When a robot's shoulder overruns its software limit, a urethane pad on the arm strikes a fixed post on the base. Design that post.

Heights are from the base's top face:

- The base is aluminium. It offers a round seat, 20 mm across and 3 mm deep, with an M8 thread 15 mm long under it.
- The pad is 20 mm across, with its centre 16 mm up. It must meet metal to at least 5 mm above that centre.
- The arm's underside passes at 29 mm.
- The blow is 2.6 kN, sideways, from one direction.
- The post must be replaceable from above after a crash.
- Each robot has two, so 2,000 are needed a year.

A 2.6 kN side load would bend a bare M8 screw, so a thick sleeve takes the blow and the screw only clamps it. I turn it from C45 bar and zinc it.

At 19.9 mm across it drops into the 20 mm seat, whose wall takes the shear. It is 26 mm tall and stands 23 mm above the base: 7 mm over the pad's centre and 6 mm under the arm.

The bore is 9 mm for an M8 by 30 screw. At 17 mm from the sleeve's foot it widens to 13.5 mm, so the head lies sunk and 13 mm of screw reaches the thread. At the base's face, 2,600 N × 16 mm on a section modulus of 741 mm³ gives 56 N/mm². Against tipping, the screw must hold 2,600 × 19 / 10 = 4.9 kN.

The part in CadQuery (millimetres):

```python
"""Stop sleeve. z = 0 is its foot, 3 mm below the base's top face."""

import cadquery as cq

CLEAR = {3: 3.4, 4: 4.5, 5: 5.5, 6: 6.6, 8: 9, 10: 11, 12: 13.5, 32: 32.4}
SLEEVE_D = 20
SLEEVE_H = 26
SLEEVE_SEAT_Z = 17
SLEEVE_WELL_D = 13.5

result = (
    cq.Workplane("XY")
    .circle((SLEEVE_D - 0.1) / 2)
    .extrude(SLEEVE_H)
    .faces("<Z or >Z")
    .edges()
    .chamfer(0.3)
    .faces(">Z")
    .workplane()
    .cboreHole(CLEAR[8], SLEEVE_WELL_D, SLEEVE_H - SLEEVE_SEAT_Z)
)
```
